After magnetizing, each 14 mm part is carried over a flat search coil, which measures its flux. This piece carries the coil.

With the coil's upright axis as x = 0, y = 0:
- The coil is a ring, 76 mm outside, 56 mm inside and 20 mm high, weighing 140 g. It hangs below the holder and can take M3 screws in its ring.
- Its 56 mm bore must stay open from above.
- A flat post, 15 x 50 mm in section, ends under the holder. It lies from x = -55 to x = -40, and y = -25 to 25, and can be tapped.
- The part and its gripper pass at least 40 mm above the holder.
- The holder may not attract the magnet or distort the reading.
- Two for each machine, 20 a year.

Steel is out, as it would pull at the magnet and draw off flux. Aluminium isn't magnetic. Moving flux does raise eddy currents in it, but they die away and don't change the final integrated reading. So I mill the holder from 6061, 10 mm thick, and anodise it.

The plate is 100 x 80 mm. A 56 mm hole matches the coil's bore and leaves 12 mm of metal to the nearest edges. The hole is 8 mm off the plate's middle, which gives the longer side to the post. The corners are cut off by 14 mm.

Two M3 screws hold the coil at 33 mm either side of its axis, the middle of its ring. Two M5 screws, 30 mm apart, go down into the post at x = -47.5. Their heads are counterbored.

Without these four holes the plate could be screwed to neither the coil nor the post. The coil's two are 3.4 mm, right through at x = -33 and 33, y = 0, and leave 3.3 mm of metal to the bore. The post's two are 5.5 mm, right through at x = -47.5, y = -15 and 15, counterbored from above 10 mm wide and 5.5 mm deep. These places are from the coil's axis.

CAD program (CadQuery, mm):

```python
"""Search coil holder. The origin is the middle of the plate; the coil's axis is at x = 8, y = 0."""

import cadquery as cq

SEARCH_COIL_HOLDER = (100, 80, 10)
SEARCH_COIL_INSIDE = 56  # diameter

result = (
    cq.Workplane("XY")
    .box(*SEARCH_COIL_HOLDER)
    .edges("|Z")
    .chamfer(14)
    .faces(">Z")
    .workplane(origin=(0, 0, 0))
    .pushPoints([(8, 0)])
    .hole(SEARCH_COIL_INSIDE)
    # Two M3 for the coil, and two counterbored M5 for the post
    .pushPoints([(-25, 0), (41, 0)])
    .hole(3.4)
    .pushPoints([(-39.5, -15), (-39.5, 15)])
    .cboreHole(5.5, 10, 5.5)
)
```
